- Backs the front rubber blade of a squeegee and holds it to its curve.
- Heights are from the floor, radii from the centre of the blade's arc.
- Blade: 3 mm thick, outer face at radius 814, 21 degrees to each side of the middle, from 0 to 62 high. Its foot must stay free to bend.
- A 2 mm strap clamps the blade from the other side. Fitters change the blade from that side with one key.
- Above: the squeegee's 3 mm stainless top plate, underside at 62.
- Behind: a 3 mm stainless roof over the suction channel, from 18 to 21, which must join this piece without leaks.
- Dirty water, detergent, knocks. 1,000 a year.

The blade is only as true as what it is clamped to, so this piece carries the curve: a flat strip, laser-cut and rolled to an inner radius of 814 mm. Stainless 304 suits the detergent and welds to the top plate and the channel's roof.

It reaches from 18 to 62 mm. The upper edge meets the top plate, the lower edge lies level with the underside of the roof, and 18 mm of rubber stay free to bend. It stops half a degree short of the blade at each end, so the rubber stands past the metal.

Thickness comes from the screws. An M5 × 10 passes 2 mm of strap and 3 mm of blade, and its last 5 mm fill the thread in a 5 mm strip. No nuts are needed behind, where the roof and the top plate leave little room for a key. Five screws at 9 degrees, about 128 mm apart, clamp the length.

CAD program (build123d, mm):

```python
"""Front strip."""

import math
from build123d import *

CUT = Mode.SUBTRACT
BACK = (0, 1, 0)
LEFT = (1, 0, 0)
CLEAR = {3: 3.4, 4: 4.5, 5: 5.5, 6: 6.6, 8: 9}  # clearance holes, ISO 273


def facing(at, way, x_dir=None):
    """A place whose z points along way."""
    way = Vector(way).normalized()
    return Location(Plane(origin=at, x_dir=x_dir or (BACK if abs(way.X) > 0.999 else Vector(LEFT) - way * way.X), z_dir=way))


def oblong(x0, x1, y0, y1, r=0):
    return [(x0, y0, r), (x1, y0, r), (x1, y1, r), (x0, y1, r)]


def rounded(before, corner, after, grow=0):
    """Start, middle and end of the round at a corner (u, v, radius), moved to the right of the way by grow."""
    p = Vector(*corner[:2])
    a, b = (p - Vector(*before[:2])).normalized(), (Vector(*after[:2]) - p).normalized()
    turn = math.atan2(a.cross(b).Z, a.dot(b))
    p += Vector(a.Y + b.Y, -a.X - b.X) * (grow / (1 + a.dot(b)))
    radius = max(corner[2] + grow * math.copysign(1, turn), 0.5) if len(corner) > 2 and corner[2] else 0
    leg = radius * abs(math.tan(turn / 2))
    return p - a * leg, p + (b - a).normalized() * (radius / math.cos(turn / 2) - radius) if leg else p, p + b * leg


def figure(corners, plane=Plane.XY, grow=0):
    """A sketch through corners (u, v) or (u, v, radius), larger all round by grow."""
    if sum(p[0] * q[1] - q[0] * p[1] for p, q in zip(corners, [*corners[1:], corners[0]])) < 0:
        corners = corners[::-1]
    rounds = [rounded(corners[k - 1], c, corners[(k + 1) % len(corners)], grow) for k, c in enumerate(corners)]
    edges = []
    for (start, middle, end), following in zip(rounds, [*rounds[1:], rounds[0]]):
        edges += [Edge.make_three_point_arc(start, middle, end)] if (end - start).length > 1e-6 else []
        edges += [Edge.make_line(end, following[0])] if (following[0] - end).length > 1e-6 else []
    return plane * Face(Wire(edges))


def rod(at, way, d, length, end_d=None):
    """A cylinder, or a cone that ends at end_d, from a point along way."""
    plane = Plane(facing(at, way))
    return Solid.make_cone(d / 2, end_d / 2, length, plane) if end_d else Solid.make_cylinder(d / 2, length, plane)


def inward(place):
    """The way in which a screw at this place goes in."""
    return -place.z_axis.direction


PLATE = 5


def curved(profile, angle, mode=Mode.ADD):
    """Revolves a profile of (radius, z) about z, through angle to each side of +y."""
    revolve(figure(profile, Plane.YZ.rotated((0, 0, -angle))), Axis.Z, 2 * angle, mode=mode)


BEAM_Z, BLADE_T, STRAP_T, STRAP_Z, BLADE_SCREW_Z = 62, 3, 2, 18, 40
FRONT_R = 811
FRONT_ANGLE = 21
FRONT_SCREWS = range(-18, 19, 9)
REAR_R = 582
REAR_ANGLE = 34
REAR_BLADE_SCREWS = range(-28, 29, 14)


def radial(r, angle, z=BLADE_SCREW_Z):
    """A place on an arc about z, at an angle from +y, that looks outward."""
    way = Vector(math.sin(math.radians(angle)), math.cos(math.radians(angle)), 0)
    return facing(way * r + Vector(0, 0, z), tuple(way))


def hoop(r, t, low, high, angle, screws, d):
    """A rolled strip about the centre of its arc, with its screw holes."""
    with BuildPart() as strip:
        curved(oblong(r, r + t, low, high), angle)
        add([rod(place.position, inward(place), d, t + 2) for place in (radial(r + t + 1, a) for a in screws)], mode=CUT)
    return strip.part


HOOPS = {  # inner radius, thickness, lower and upper edge, half angle, screws, hole
    "front strap": (FRONT_R - STRAP_T, STRAP_T, STRAP_Z, BEAM_Z - 2, FRONT_ANGLE - 0.5, FRONT_SCREWS, CLEAR[5]),
    "front blade": (FRONT_R, BLADE_T, 0, BEAM_Z, FRONT_ANGLE, FRONT_SCREWS, CLEAR[5]),
    "front strip": (FRONT_R + BLADE_T, PLATE, STRAP_Z, BEAM_Z, FRONT_ANGLE - 0.5, FRONT_SCREWS, 5),
    "rear strip": (REAR_R - PLATE, PLATE, STRAP_Z, BEAM_Z, REAR_ANGLE - 4, REAR_BLADE_SCREWS, 5),
    "rear blade": (REAR_R, BLADE_T, 0, BEAM_Z, REAR_ANGLE, REAR_BLADE_SCREWS, CLEAR[5]),
    "rear strap": (REAR_R + BLADE_T, STRAP_T, STRAP_Z, BEAM_Z - 2, REAR_ANGLE - 1, REAR_BLADE_SCREWS, CLEAR[5]),
}

result = hoop(*HOOPS['front strip'])
```
